A tilting gripper is moved by an air cylinder through a link. Between rod and link, this part slides in a steel column and takes the link's side thrust.

The datum is the axis of the link's pin.

- Column bore: 44.45 mm. Travel: 96 mm.
- Rod: M22 x 1.5, with its lock nut's face 61.7 mm above the pin. The thread reaches 27 mm below that face.
- Link: 7.94 mm thick, with an 11 mm end radius, leaving downward and swinging at most 9° either way.
- Pin: 12 x 35 mm. It goes in through a 16 mm opening in the column. Opposite is a 6 mm opening for driving it out.
- The tilt must end when the pin is 13.3 mm above a steel ring in the column's foot.
- Loads: 3.6 kN pull, 4.0 kN push, 0.6 kN sideways.
- Grease only; 60 a year.

It has to be a slider, a fork and an end stop at once. Phosphor bronze runs on the steel column without a separate liner, so one turned piece does all three. At 44 mm across it has 0.45 mm of play in the bore. The side thrust over 44 x 75 mm is only 0.18 MPa.

The lower face lies 13.3 mm under the pin and lands on the ring, so the end of the tilt does not depend on how far the rod is screwed in. The upper face meets the lock nut, above a thread 32 mm deep.

An 8.8 mm slot, open below, gives the link 0.4 mm each side and 1.5 mm over its end. About 7 mm of solid metal remains between slot and thread drilling. The pin is pressed into a hole reamed to 11.97 mm and bears on 13.1 mm each side, with 13 MPa at full push. The hole stops where the pin should stop; a 6 mm hole beyond takes the drift.

CAD program (build123d, mm):

```python
"""Crosshead."""

import math
from build123d import *

G18, G14, G38 = 9.73, 13.16, 16.66  # ISO 228 pipe threads
PITCH = {3: 0.5, 4: 0.7, 5: 0.8, 6: 1, 7: 1, 8: 1.25, 10: 1.5, 12: 1.75, 16: 1.5, 20: 1.5, 22: 1.5, G18: 0.907, G14: 1.337, G38: 1.337}
UNDERSIZE = 0.03  # of a reamer, for a dowel that must stay tight
CONSOLE_TOP = -541
COLUMN_Y = -70
COLLAR_Z = -966
TILT_STROKE = 100
TILT_L = 208
TILT_ROD_OUT = 71
TILT_THREAD = 22
TILT_THREAD_L = 40
TILT_NUT = 13
PIVOT_Y = -112
PIVOT_Z = -1070
TILT_RANGE = 96  # degrees that the gripper tilts; the slider's travel in mm only happens to be the same number
CRANK_R = 68
CRANK_ANGLE = 30
LINK_L = 180
LINK_R = 11
LINK_PIN = 12
CROSSHEAD_D = 44
CROSSHEAD_THREAD = 32
WRIST_L = 35
DRIFT_HOLE = 6
CHEEK_X = 4.4
CRANK_Y, CRANK_Z = PIVOT_Y + CRANK_R * math.cos(math.radians(CRANK_ANGLE)), PIVOT_Z + CRANK_R * math.sin(math.radians(CRANK_ANGLE))
TILTED_Y, TILTED_Z = PIVOT_Y + CRANK_R * math.cos(math.radians(CRANK_ANGLE - TILT_RANGE)), PIVOT_Z + CRANK_R * math.sin(math.radians(CRANK_ANGLE - TILT_RANGE))
WRIST_Z, TILTED_WRIST_Z = (z + math.sqrt(LINK_L**2 - (y - COLUMN_Y) ** 2) for y, z in ((CRANK_Y, CRANK_Z), (TILTED_Y, TILTED_Z)))
CROSSHEAD_UNDER = round(TILTED_WRIST_Z - COLLAR_Z, 1)  # the tilt ends where the crosshead lands on the steel ring in the column's foot, however the rod is set
TILT_RESERVE = (TILT_STROKE - WRIST_Z + TILTED_WRIST_Z) / 2  # stroke to spare at each end
ROD_SHOULDER_Z = CONSOLE_TOP - TILT_L - TILT_RESERVE - TILT_ROD_OUT + TILT_THREAD_L
CROSSHEAD_TOP = ROD_SHOULDER_Z - TILT_NUT - WRIST_Z  # above the wrist pin, under the lock nut
WAYS = {"+X": ((1, 0, 0), (0, 1, 0)), "-X": ((-1, 0, 0), (0, -1, 0)), "+Y": ((0, 1, 0), (-1, 0, 0)), "-Y": ((0, -1, 0), (1, 0, 0)), "+Z": ((0, 0, 1), (1, 0, 0)), "-Z": ((0, 0, -1), (1, 0, 0))}
UNDER_TOP = (Align.CENTER, Align.CENTER, Align.MAX)
CUT = Mode.SUBTRACT


def at(x=0, y=0, z=0, way="+Z", turn=0):
    """A place whose z points the given way; if that is level, its y is up."""
    return Plane((x, y, z), x_dir=WAYS[way][1], z_dir=WAYS[way][0]).location * Rot(0, 0, turn)


def outline(corners):
    """A face through the corners, each rounded or chamfered by its third number."""
    points, edges, ends = [Vector(*c[:2]) for c in corners], [], []
    for k, (corner, here) in enumerate(zip(corners, points)):
        size = corner[2] if len(corner) > 2 else 0
        back, on = (points[k - 1] - here).normalized(), (points[(k + 1) % len(points)] - here).normalized()
        half = math.radians(back.get_angle(on)) / 2
        reach = size / math.tan(half) if size > 0 else -size
        ends.append((here + back * reach, here + on * reach))
        if size > 0:
            edges.append(Edge.make_three_point_arc(ends[k][0], here + (back + on).normalized() * (size / math.sin(half) - size), ends[k][1]))
        elif size < 0:
            edges.append(Edge.make_line(*ends[k]))
    edges += [Edge.make_line(ends[k - 1][1], ends[k][0]) for k in range(len(ends)) if (ends[k - 1][1] - ends[k][0]).length > 1e-6]
    face = Face(Wire(edges))
    return face if face.normal_at().Z > 0 else -face


def profile(rows):
    """Half the section of a turned piece, from rows of diameter and height."""
    return outline([(d / 2, *rest) for d, *rest in rows])


def pilot_depth(d, depth):
    return depth + round(2.5 * PITCH[d])


def tapped(d, depth):
    """The room of a blind tapped hole below z = 0, with its pilot and the drill's point."""
    pilot, low = round(d - PITCH[d], 1), -pilot_depth(d, depth)
    return Solid.revolve(Plane.XZ * profile([(0, 0), (d, 0), (d, -depth), (pilot, -depth), (pilot, low), (0, low - 0.3 * pilot)]), 360, Axis.Z)


def drilled(d, depth):
    """The room of a blind drilled hole below z = 0."""
    return Solid.revolve(Plane.XZ * profile([(0, 0), (d, 0), (d, -depth), (0, -depth - 0.3 * d)]), 360, Axis.Z)


CROSSHEAD_SLOT = LINK_R + 1.5
WRIST_MOUTH, WRIST_DEPTH = at(CROSSHEAD_D / 2, 0, 0, "+X"), (CROSSHEAD_D + WRIST_L) / 2  # the pin is pressed to the end of its hole

with BuildPart() as head:
    with BuildSketch(Plane.XZ):
        add(profile([(0, -CROSSHEAD_UNDER), (CROSSHEAD_D, -CROSSHEAD_UNDER, -1), (CROSSHEAD_D, CROSSHEAD_TOP, -1), (0, CROSSHEAD_TOP)]))
    revolve()
    with Locations((0, 0, CROSSHEAD_TOP)):
        add(tapped(TILT_THREAD, CROSSHEAD_THREAD), mode=CUT)
    with Locations((0, 0, CROSSHEAD_SLOT)):
        Box(2 * CHEEK_X, CROSSHEAD_D + 2, 30, align=UNDER_TOP, mode=CUT)
    with Locations(WRIST_MOUTH):
        Hole((LINK_PIN - UNDERSIZE) / 2, WRIST_DEPTH)
        add(drilled(LINK_PIN - 0.3, WRIST_DEPTH + 0.5), mode=CUT)
        Hole(DRIFT_HOLE / 2)

result = head.part
```
